- Carries and turns a wafer holder in vacuum, driven by a ring magnet.
- Datum: the underside of the lower bearing, z 0, with z up.
- To be clamped together, from z 0 up: bearing 12 x 21 x 5, spacer to z 32, magnet (12.05 bore) to 52, spacer to 58, equal bearing to 63. The bearings' inner rings are 14.9 outside.
- The magnet has a slot, 2.6 wide, across its underside, to be driven at z 35.
- Holder: a plate from z -192 to -188. Its hole is 14.1 across with flats 8.1 apart, parallel to the magnet's slot.
- On the way down, the narrowest passage is 17 across.
- Torque up to 1.65 N·m, at most 28 rpm. A sideways push of 10 N at the holder may bend the shaft 0.5 mm.
- High vacuum; the lower end may reach 500 °C, the bearings stay cool.
- Yearly number: 30.

316L is clean in hot vacuum and hardly magnetic, so it doesn't disturb the coupling. It also conducts heat poorly: 16 W/mK x 154 mm² x 480 K / 190 mm lets only about 6 W up to the bearings.

The long part is 14 across, with 1.5 mm free in the 17 mm passage. A push of 10 N at the holder, 192 mm below the lower bearing, bends the shaft by about 0.1 mm. Above z 0 it is 12 across. The 1 mm shoulder carries the lower bearing's inner ring and stays inside its 14.9.

Both ends stop 0.2 mm short of what they hold. The M5 screws and their washers therefore clamp the stack and the holder, not the shaft. Both screws must be vented, bored through along their length, or the blind threads would trap air.

Flats 8 apart drive the holder. A cross hole of 2.48 at z 35 takes a pressed pin for the magnet's slot. It runs parallel to the flats, so magnet and holder keep their angle.

The model, in FreeCAD:

```python
"""Stage shaft, z up. The brief's datum, the underside of the lower bearing, lies at DRIVE_Z, here z 115."""

import FreeCAD as App
import Part
from FreeCAD import Vector

PITCH = {2.5: 0.45, 3: 0.5, 4: 0.7, 5: 0.8, 6: 1, 8: 1.25, 10: 1.5, 12: 1.75}
CORE = {2.5: 2.05, 3: 2.5, 4: 3.3, 5: 4.2, 6: 5, 8: 6.8, 10: 8.5, 12: 10.2}  # tapping drills
TIGHT = 0.02
CF_GAP = 0.7
NECK_TOP = 55.3
LIFT_BASE_Z = NECK_TOP + CF_GAP
LIFT_BASE_T = 26
BELLOWS_H = 20
CARRIAGE_T = 13
BELLOWS_Z = LIFT_BASE_Z + LIFT_BASE_T
CARRIAGE_Z = BELLOWS_Z + BELLOWS_H
DRIVE_Z = CARRIAGE_Z + CARRIAGE_T
MAGNET_Z = 32
TOP_BEARING_Z = 58
KEY_PIN = 2.5
INNER_KEY_Z = MAGNET_Z + 3
BRIDGE_Z = -77
BRIDGE_T = 4


def rod(d, z0, z1):
    return Part.makeCylinder(d / 2, abs(z1 - z0), Vector(0, 0, min(z0, z1)))


def tapped(size, z0, z1):
    """Blind threads from z0 to z1, with the core hole two pitches deeper."""
    core_end = z1 + 2 * PITCH[size] * (1 if z1 > z0 else -1)
    return rod(size, z0, z1).fuse(rod(CORE[size], z1, core_end))


top = DRIVE_Z + TOP_BEARING_Z + 4.8
shaft = rod(14, BRIDGE_Z + 0.2, DRIVE_Z).fuse(rod(12, DRIVE_Z, top))
for side in (-1, 1):
    corner = Vector(min(side * 4, side * 8), -8, BRIDGE_Z)
    shaft = shaft.cut(Part.makeBox(4, 16, BRIDGE_T, corner))
shaft = shaft.cut(tapped(5, BRIDGE_Z, BRIDGE_Z + 10))
shaft = shaft.cut(tapped(5, top, top - 10))
key_hole = Part.makeCylinder(
    (KEY_PIN - TIGHT) / 2, 14, Vector(0, -7, DRIVE_Z + INNER_KEY_Z), Vector(0, 1, 0)
)
shaft = shaft.cut(key_hole)

result = shaft
Part.show(result)
```
